Behind a 6 mm aluminium guard that users touch sits a clamp body heated to about 80 °C. It must not pass its heat to the guard, which should stay near 50 °C. Your piece goes between them; 400 a year.

Measure x from the syringe's axis and height from the clamp's middle. The clamp's front spans x -18 to 13 and is 28 mm high, but is open between x -6.5 and 6.5. The guard has a 13 mm wide slot at the same place, through which fingers could reach a hot 18.9 mm sleeve; its nearest point is 2.55 mm behind the guard.

An M3 screw crosses at x -15.5, mid-height, and pulls the clamp tight. Two 3 mm stainless steel dowels cross at x -14, 8 mm above and below the middle. A second clamp is mounted upside down and needs the same piece.

The piece has to insulate, bear a screw's clamping force at 80 °C and cover the slot. Phenolic laminate does all three; a thermoplastic could creep and loosen the screw. It is a flat shape, so I rout it from 1.5 mm sheet; a laser would char the resin and give off harmful fumes.

The clamp touches it on about 13 x 28 mm. At 0.3 W/mK that passes 0.3 x 364 / 1.5 = 73 mW/K, or about 2 W across 30 K. The dowels bypass the pad: at 15 W/mK the two can carry up to 2 x 15 x 7.1 / 1.5 = 142 mW/K, or 4 W more, and the screw adds to that. So the pad alone doesn't assure the guard's 50 °C, which must be measured on the first machine. A thicker sheet would insulate better, but 1.5 mm leaves 1 mm of air before the hot sleeve.

It runs from x -18 to 8, so it closes the 13 mm slot and overlaps its far edge by 1.5 mm. The dowel holes are 3.2 mm, loose, because the dowels locate the clamp and not the pad. The screw's hole is so near the edge that I leave it open as a slot. Turned half round with its clamp, the same piece fits the inverted one. The shape is symmetrical about mid-height, so either face may point forward.

The part in build123d (millimetres):

```python
"""Saddle pad. Keeps the heat of the saddle, which is the clamp body, from the guard, and closes the guard's slot in front of the hot sleeve. Height runs along y, thickness along z."""

import math
from build123d import *

CLEAR = {3: 3.4, 4: 4.5, 5: 5.5}  # ISO 273 clearance holes
SMALL_DOWEL_D = 3
SEAM = 0.2
SADDLE_H = 28
SADDLE_X = (-18, 13)
SADDLE_SCREW_X = -15.5
PAD_T = 1.5
SADDLE_DOWEL_X = -14
SADDLE_DOWEL_ZS = (-8, 8)
PAD_X1 = 8


def rounded(corners):
    """A sketch of the polygon (u, v, radius), with its corners rounded."""
    arcs = []
    for k, (u, v, r) in enumerate(corners):
        here = Vector(u, v)
        a, b = ((Vector(*corners[j % len(corners)][:2]) - here).normalized() for j in (k - 1, k + 1))
        half = math.radians(a.get_angle(b)) / 2
        leg, rise = r / math.tan(half), r / math.sin(half) - r
        arcs.append((here + a * leg, here + (a + b).normalized() * rise, here + b * leg) if r else (here,))
    with BuildSketch() as shape:
        with BuildLine():
            for arc, following in zip(arcs, arcs[1:] + arcs[:1]):
                if len(arc) > 1:
                    ThreePointArc(*arc)
                if (following[0] - arc[-1]).length > 1e-6:
                    Line(arc[-1], following[0])
        make_face()
    return shape.sketch


def oblong(u0, u1, v0, v1, r=0):
    return rounded([(u0, v0, r), (u0, v1, r), (u1, v1, r), (u1, v0, r)])


with BuildPart() as pad:
    with BuildSketch():
        add(oblong(SADDLE_X[0], PAD_X1, -SADDLE_H / 2, SADDLE_H / 2, 1))
        SlotCenterPoint((SADDLE_X[0], 0), (SADDLE_SCREW_X, 0), CLEAR[3], mode=Mode.SUBTRACT)
        with Locations(*[(SADDLE_DOWEL_X, z) for z in SADDLE_DOWEL_ZS]):
            Circle((SMALL_DOWEL_D + SEAM) / 2, mode=Mode.SUBTRACT)
    extrude(amount=PAD_T)

result = pad.part
```
